One of a tilting camera's two pivots must also let its wires through: two leads of 1.8 mm, which twist by 135 degrees each way. Distances run outward along the pivot's axis from the camera's middle. The camera's wall has a 10.03 mm bore from 15.5 to 25 mm, with an O-ring at 16.7 to 18.8 and an M3 set screw from one side at 21.5, whose tip stops 4.2 mm from the axis. The fork outside holds a 10 x 19 x 5 ball bearing from 28 to 33 mm, and a second O-ring just inside it that seals on the same 10 mm diameter. The pivot is put in from outside, after the camera is in the fork. It carries less than 20 N. Water reaches the gap between camera and fork. Yearly quantity: 100.

Both O-rings, the bearing and the camera's bore want the same 10 mm, so the pivot is one plain cylinder from 15.5 to 33 mm, turned from 303 stainless because its middle stands in water.

Since it goes in from outside, a 12.5 mm collar at the outer end stops it against the bearing's inner ring. The collar is only 1.2 mm thick and stays clear of the outer ring.

A 6 mm bore passes both leads with room to twist. It leaves 2 mm of wall, ample for 20 N. The 1.2 mm under the set screw must bear that screw's own thrust: 0.5 N m, usual for M3, gives 0.5 / (0.2 x 0.003) = 830 N. Taken as a beam held at both ends, 4 mm across and 3.6 mm long, the wall would see 830 x 4 / 8 / (3.6 x 1.2² / 6) = 480 MPa, twice the 240 MPa or so at which 303 yields. So the screw is tightened to 0.2 N m only, which gives 330 N and 190 MPa, and thread locker keeps it there; at a friction of 0.15 its tip alone still holds 50 N. The bore's edges are broken at both ends, more widely at the outer one, so they don't chafe the insulation.

The set screw bears on a flat 4.2 mm from the axis and 3.6 mm long, which locks the pivot against turning and sliding. The flat ends 0.9 mm short of the camera's O-ring, so the ring still seals on a full round. On its way in, though, the flat passes the fork's O-ring, which springs about 0.35 mm into it, and a sharp step at the flat's outer end could then cut that ring and let water into the fork. So the flat rises there to the full round at 20 degrees, over 2.2 mm, and all its edges are rounded smooth. The slope ends at 25.5 mm, 0.5 mm short of that ring's seat. The flat's inner end keeps its step, which stops the pivot from sliding out past the screw. On the way in, the fork's O-ring only drops off that step; it must climb it when the pivot is drawn out, and a new ring goes in then.

CAD program (build123d, mm):

```python
"""Wire trunnion."""

import math
from build123d import *

LEAD_IN = 0.4
ISLAND_TOP = 33
CAMERA_ROOM = 15.5
TRUNNION_SCREW_Z = 21.5
TRUNNION_FLAT = 4.2
TRUNNION_BORE = 6
SEAL_LEAD_ANGLE = 20  # of the slope that lifts the fork's O-ring out of the flat


def contour(profile):
    """Points (r, z) of a turned profile. A third number chamfers that corner; a fourth is the radius of an arc that ends there."""
    points = []
    for k, p in enumerate(profile):
        if len(p) == 3:
            for other in (profile[k - 1], profile[(k + 1) % len(profile)]):
                f = p[2] / math.dist(p[:2], other[:2])
                points.append((p[0] + (other[0] - p[0]) * f, p[1] + (other[1] - p[1]) * f, 0))
        else:
            points.append((p[0], p[1], p[3] if len(p) == 4 else 0))
    return points


def turned(profile, mode=Mode.ADD):
    """Revolves a profile about z."""
    points = contour(profile)
    with BuildSketch(Plane.XZ) as section:
        with BuildLine():
            for a, b in zip(points, points[1:] + points[:1]):
                RadiusArc(a[:2], b[:2], b[2]) if b[2] else Line(a[:2], b[:2])
        make_face()
    revolve(section.sketch, Axis.Z, mode=mode)


def block(x, y, z, mode=Mode.ADD):
    """A box between the given limits; a single number is a width about the middle."""
    spans = [(-v / 2, v / 2) if not isinstance(v, tuple) else tuple(sorted(v)) for v in (x, y, z)]
    with Locations(tuple((a + b) / 2 for a, b in spans)):
        Box(*[b - a for a, b in spans], mode=mode)


WIRE_TRUNNION = [(TRUNNION_BORE / 2, CAMERA_ROOM, LEAD_IN), (5, CAMERA_ROOM, 0.8), (5, ISLAND_TOP), (6.25, ISLAND_TOP), (6.25, ISLAND_TOP + 1.2), (TRUNNION_BORE / 2, ISLAND_TOP + 1.2, 0.8)]


def trunnion_flat():
    """For the set screw. Its outer end slopes up to the full round; all its edges are rounded smooth after milling."""
    outer_end = TRUNNION_SCREW_Z + 1.8
    block((-6, -TRUNNION_FLAT), 10, (TRUNNION_SCREW_Z - 1.8, outer_end), Mode.SUBTRACT)
    slope_end = outer_end + (6 - TRUNNION_FLAT) / math.tan(math.radians(SEAL_LEAD_ANGLE))
    with BuildSketch(Plane.XZ) as slope:
        with BuildLine():
            Polyline((-TRUNNION_FLAT, outer_end), (-6, outer_end), (-6, slope_end), close=True)
        make_face()
    extrude(slope.sketch, amount=5, both=True, mode=Mode.SUBTRACT)


with BuildPart() as trunnion:
    turned(WIRE_TRUNNION)
    trunnion_flat()

result = trunnion.part
```
